- What it does: supports the thin skins of a drone's left wing between two ribs.
- Datum: straight leading edge on the chord line; spans from the aircraft's centre, other sizes aft.
- Rib faces at spans 542 and 804.5. Chord there 303 and 278; 12.5% thick, 2.5% camber.
- Skins: polycarbonate, 0.5 thick (E 2,300 MPa), bonded on above and below.
- Spar tube: 20 across, 68 aft, 5.2 above the chord line. It is already in place when this part is fitted from above.
- Two capped tubes, 32 and 22 across, at 98 and 183 aft, stick out of the inner rib to span 547.3.
- A thin servo lead passes at 128 aft, 7 above the chord line.
- Air load at 3.5 g: about 0.6 kPa on the upper skin and 0.4 kPa on the lower.
- Keep it light. 100 a year.

A 0.5 mm skin needs backing, most of all above, where the load is greater and the shape matters. I rout the core from foam board, which needs no tooling.

The upper skin is backed over the front 91% of the chord, except at a small notch. From below, four channels leave a roof 3.5 thick and narrow stringers that carry the lower skin. The widest channel spans 59 mm. With its edges held, a strip of skin there bends by 0.0004 x 59⁴/(384 x 27.8) = 0.45 mm, which is acceptable.

The spar's slot is 20.2 wide and open below, so the core drops over the tube. The servo lead lies in the second channel. A notch 8 deep at the inner end clears the capped tubes by 3 mm.

The two stringers beside the spar keep the board's flat face. The core stands on them while its upper side is cut, and glue fills the small gap to the curved skin.

CAD program (FreeCAD, mm):

```python
"""Left middle core."""

import math
import FreeCAD as App
import Part
from FreeCAD import Vector

BOND = 0.15  # glue line
PLY = 3
WING_WALL, WING_EDGE = 0.5, 0.6  # the skin, on its foam core; half the thickness of the wing's trailing edge
WING_LINING = WING_WALL + BOND
ROOT_X, ROOT_GAP, TIP_X = 120, 0.3, 1470
REAR_Y = -183
REAR_SLEEVE = (22, 20.2)
SLEEVE_LENGTH = 424
SPAR_AT = (-68, 5.2)
SPAR = (20, 18)
HINGE_RIB_X, BOOM_RIB_W = 806, 34
CORE_END, CORE_ROOF, CELL_R, CORE_CORNER, CORE_SOLE_Y = 0.92, 3.5, 10, 7, -85  # CORE_END: the share of the chord that the foam fills
NOSE_CELL = ((-12, -52), (-12, -52))  # a channel in a core's underside: y of its front and its back, at the inner and at the outer end
CORE_CELLS = (NOSE_CELL, ((-84, -138), (-84, -138)), ((-143, -200), (-143, -188)), ((-205, -264), (-193, -241)))
BOOM_AT = (525, 0, 315)


def grown(span, more):
    return span[0] - more, span[1] + more


def curve(points):
    spline = Part.BSplineCurve()
    spline.interpolate(Points=points, Parameters=[float(k) for k in range(len(points))])
    return spline.toShape()


class Foil:
    """A straight-tapered surface along x with NACA four-digit sections. root, tip: x, y of the leading edge, chord."""

    def __init__(self, root, tip, thick, camber, edge):
        self.root, self.tip = root, tip
        self.thick, self.camber, self.edge = thick, camber, edge

    def plan(self, x):
        share = (x - self.root[0]) / (self.tip[0] - self.root[0])
        return [a + (b - a) * share for a, b in zip(self.root[1:], self.tip[1:])]

    def skin(self, x, s, side):
        (lead, chord), u = self.plan(x), s * s
        half = 5 * self.thick * (0.2969 * s - 0.126 * u - 0.3516 * u ** 2 + 0.2843 * u ** 3 - 0.1036 * u ** 4)
        mean = self.camber * (1 - ((u - 0.4) / (0.4 if u < 0.4 else 0.6)) ** 2)
        return Vector(x, lead - u * chord, (mean + side * half) * chord + side * self.edge * u)

    def point(self, x, u, side, depth=0):
        """At the share u of the chord; side is 1 above and -1 below."""
        s = math.sqrt(u)
        along = (self.skin(x, s + 0.001, side) - self.skin(x, s - 0.001, side)).normalize()
        return self.skin(x, s, side) - Vector(0, along.z, -along.y) * (side * depth)

    def share(self, x, y):
        lead, chord = self.plan(x)
        return (lead - y) / chord

    def z(self, x, y, side, depth=0):
        return self.point(x, self.share(x, y), side, depth).z

    def flank(self, x, side, depth=0, end=1):
        points = [self.point(x, end * (k / 18) ** 2, side, depth) for k in range(19)]
        front = sum(self.point(x, 0, either, depth).y for either in (1, -1)) / 2
        return [Vector(x, front, 0)] + points[1:]

    def section(self, x, depth=0, end=1):
        upper, lower = self.flank(x, 1, depth, end), self.flank(x, -1, depth, end)
        return Part.Wire([curve(upper), Part.makeLine(upper[-1], lower[-1]), curve(lower)])

    def solid(self, x0, x1, depth=0, end=1):
        return Part.makeLoft([self.section(x, depth, end) for x in (x0, x1)], True, True)


WING_FOIL = Foil((ROOT_X, 0, 345), (TIP_X, 0, 212), 0.125, 0.025, WING_EDGE)
CORE_SPAN = grown((BOOM_AT[0] + BOOM_RIB_W / 2, HINGE_RIB_X - PLY / 2), -BOND)
CORE_TUBE = (*SPAR_AT, SPAR[0] + 0.2)
SLEEVE_END = ROOT_X + ROOT_GAP + SLEEVE_LENGTH


def core_plan():
    """The core from above. It is notched round the sleeves' caps."""
    x0, x1 = CORE_SPAN
    back0, back1 = (-(CORE_END - 0.005) * WING_FOIL.plan(x)[1] for x in CORE_SPAN)
    front, back = SPAR_AT[0], REAR_Y - REAR_SLEEVE[0] / 2 - 3
    end, r = SLEEVE_END + PLY + 3, CORE_CORNER
    m = r * (1 - math.sqrt(0.5))
    outline = Part.makePolygon([
        Vector(end - r, back, 0), Vector(x0, back, 0), Vector(x0, back0, 0), Vector(x1, back1, 0),
        Vector(x1, 2, 0), Vector(x0, 2, 0), Vector(x0, front, 0), Vector(end - r, front, 0)])
    front_corner = Part.Arc(Vector(end - r, front, 0), Vector(end - m, front - m, 0), Vector(end, front - r, 0)).toShape()
    side = Part.makeLine(Vector(end, front - r, 0), Vector(end, back + r, 0))
    back_corner = Part.Arc(Vector(end, back + r, 0), Vector(end - m, back + m, 0), Vector(end - r, back, 0)).toShape()
    return Part.Face(Part.Wire([outline, front_corner, side, back_corner]))


def core_sole():
    """The board's own face, which stays on the two stringers beside the spar: the core stands on it while it is cut out. It rises with the wing's taper.."""
    (x0, z0), (x1, z1) = ((x, WING_FOIL.z(x, CORE_SOLE_Y, -1, WING_LINING)) for x in CORE_SPAN)
    tilt = App.Rotation(Vector(0, 1, 0), -math.degrees(math.atan2(z1 - z0, x1 - x0)))
    return App.Placement(Vector(BOND / 2, 0, z0), tilt, Vector(x0, 0, 0))


def cell_roof(cell, x, count):
    """Points across a channel's roof, from front to back, each with the centre of a corner's round that touches it there."""
    (x0, x1), depth = CORE_SPAN, WING_LINING + CORE_ROOF
    front, back = (a + (b - a) * (x - x0) / (x1 - x0) for a, b in zip(*cell))

    def share_over(y):
        u = WING_FOIL.share(x, y)
        for _ in range(12):
            u += (WING_FOIL.point(x, u, 1, depth + CELL_R).y - y) / WING_FOIL.plan(x)[1]
        return u

    first, last = share_over(front - CELL_R), share_over(back + CELL_R)
    return [[WING_FOIL.point(x, first + (last - first) * k / count, 1, d) for d in (depth, depth + CELL_R)] for k in range(count + 1)]


def core_cell(cell):
    """A channel along a core's underside, which leaves a roof of foam under the upper skin."""
    def section(x):
        roof, edges, feet = cell_roof(cell, x, 6), [], []
        for (end, centre), fore in ((roof[0], 1), (roof[-1], -1)):
            wall = centre + Vector(0, fore * CELL_R, 0)
            middle = centre + ((end - centre) + (wall - centre)).normalize() * CELL_R
            feet.append(Vector(x, wall.y, -30))
            edges += [Part.Arc(end, middle, wall).toShape(), Part.makeLine(wall, feet[-1])]
        return Part.Wire([curve([point for point, _ in roof]), *edges, Part.makeLine(*feet)])

    return Part.makeLoft([section(x) for x in grown(CORE_SPAN, 1)], True, True)


def wing_core():
    """Rigid foam, laid over the tubes. It backs nearly all of the upper skin and carries the lower one on its stringers."""
    x0, x1 = grown(CORE_SPAN, 1)
    core = WING_FOIL.solid(x0, x1, WING_LINING, CORE_END)

    board = core_plan().extrude(Vector(0, 0, 50))
    board.Placement = core_sole()
    core = core.common(board)

    for cell in CORE_CELLS:
        core = core.cut(core_cell(cell))

    y, z, d = CORE_TUBE
    r = d / 2
    top = Part.Arc(Vector(x0, y - r, z), Vector(x0, y, z + r), Vector(x0, y + r, z)).toShape()
    sides = Part.makePolygon([Vector(x0, y + r, z), Vector(x0, y + r, z - 40), Vector(x0, y - r, z - 40), Vector(x0, y - r, z)])
    slot = Part.Face(Part.Wire([top, sides])).extrude(Vector(x1 - x0, 0, 0))
    return core.cut(slot)


def make_right_middle_core():
    return wing_core()


piece = make_right_middle_core()

result = piece.mirror(Vector(0, 0, 0), Vector(1, 0, 0))
Part.show(result)
```
